- Joins a horizontal tube to a rod or upright that crosses it at right angles, in a frame that holds spray guns. Loosened, it must slide and turn on the tube, and let the rod slide, each independently of the other.
- Tube: aluminium, 30 mm outside, wall 5 mm. Rod: aluminium, 25 mm outside, wall 3 mm.
- Worst load: two of these hold the whole frame on its middle tube. 245 N acts 462 mm ahead of it and the frame's own 147 N about 180 mm ahead. Starting upward at 1 m/s², each must resist 77 N m about the tube; in an emergency stop at 4 m/s², 98 N m.
- The outermost guns' rods cross the tube 20 mm from its end, and the clamp must not stand out past it.
- It must conduct from rod to tube, since the guns work at 100 kV.
- Powder settles on it; it is wiped daily and set with one hex key.
- 14 in each frame, 8,400 a year.

Two separate grips in one block answer the need to set tube and rod independently. Each bore has a 2 mm slit that opens away from the other, and about 15 mm of solid metal stays between them, so tightening one does not loosen the other.

Two M6 screws close each slit. Those of the tube pull 22.5 mm above its middle, and the jaws hinge in the solid metal about 23 mm below it. At 9 kN each, the screws therefore press the jaws on the tube with about 18 kN x 45.5 / 23 = 36 kN. That gives about 0.15 x 36 kN x 30 mm = 160 N m: enough for 77 N m, and for the 98 N m of an emergency stop. The bores are only 0.06 mm over the tubes' size, so little force is lost in closing them.

The block is sawn from 6061 bar and machined in two set-ups, one for each bore with the other end's slit and threads. It measures 35 x 45 x 102 mm. The 35 mm along the tube ends 2.5 mm short of the tube's end. The screw heads are sunk, so cloths do not catch. It is anodised with both bores left bare, for the earth path.

CAD program (OpenSCAD, mm):

```openscad
// Cross clamp.

$fn = 96;
eps = 0.01;

SIDES = [-1, 1];
CLEAR_6 = 6.6;
TUBE_D = 30;
ROD_D = 25;
CLAMP_PLAY = 0.06;
CLAMP_W = 35;
CLAMP_D = 45;
CLAMP_OFFSET = 43;
CLAMP_TOP = 31;
CLAMP_LOW = 71;
CLAMP_SLIT = 2;
CLAMP_TUBE_SCREW = [8.5, 22.5];
CLAMP_ROD_SCREW = [12, -62.5];
CLAMP_SEAT = 9;
CLAMP_BORE = 11;
CHAMFER = 0.5;

w = CLAMP_W / 2;
d = CLAMP_D / 2;

// Through bore along +z, chamfered at its start
module bore(diameter, length) {
    r = diameter / 2;
    translate([0, 0, -eps]) {
        cylinder(h = length + 2 * eps, r = r);
        cylinder(h = CHAMFER + 2 * eps, r1 = r + CHAMFER + eps, r2 = r - eps);
    }
}

// Pinch screw along +z, its head seated at the origin
module pinch() {
    translate([0, 0, -d]) cylinder(h = d, d = CLAMP_BORE);
    translate([0, 0, -eps]) {
        cylinder(h = CLAMP_SEAT + eps, d = CLEAR_6);
        cylinder(h = CLAMP_D + eps, d = 6);
    }
}

difference() {
    translate([-w, -d, -CLAMP_LOW])
        cube([CLAMP_W, CLAMP_D, CLAMP_LOW + CLAMP_TOP]);

    // Tube and rod
    translate([-w, 0, 0])
        rotate([0, 90, 0]) bore(TUBE_D + CLAMP_PLAY, CLAMP_W);
    translate([0, -d, -CLAMP_OFFSET])
        rotate([-90, 0, 0]) bore(ROD_D + CLAMP_PLAY, CLAMP_D);

    // Slits
    translate([-w - eps, -CLAMP_SLIT / 2, 0])
        cube([CLAMP_W + 2 * eps, CLAMP_SLIT, CLAMP_TOP + eps]);
    translate([-CLAMP_SLIT / 2, -d - eps, -CLAMP_LOW - eps])
        cube([CLAMP_SLIT, CLAMP_D + 2 * eps, CLAMP_LOW - CLAMP_OFFSET + eps]);

    // Pinch screws
    for (s = SIDES) {
        translate([s * CLAMP_TUBE_SCREW[0], -CLAMP_SEAT, CLAMP_TUBE_SCREW[1]])
            rotate([-90, 0, 0]) pinch();
        translate([-CLAMP_SEAT, s * CLAMP_ROD_SCREW[0], CLAMP_ROD_SCREW[1]])
            rotate([0, 90, 0]) pinch();
    }
}
```
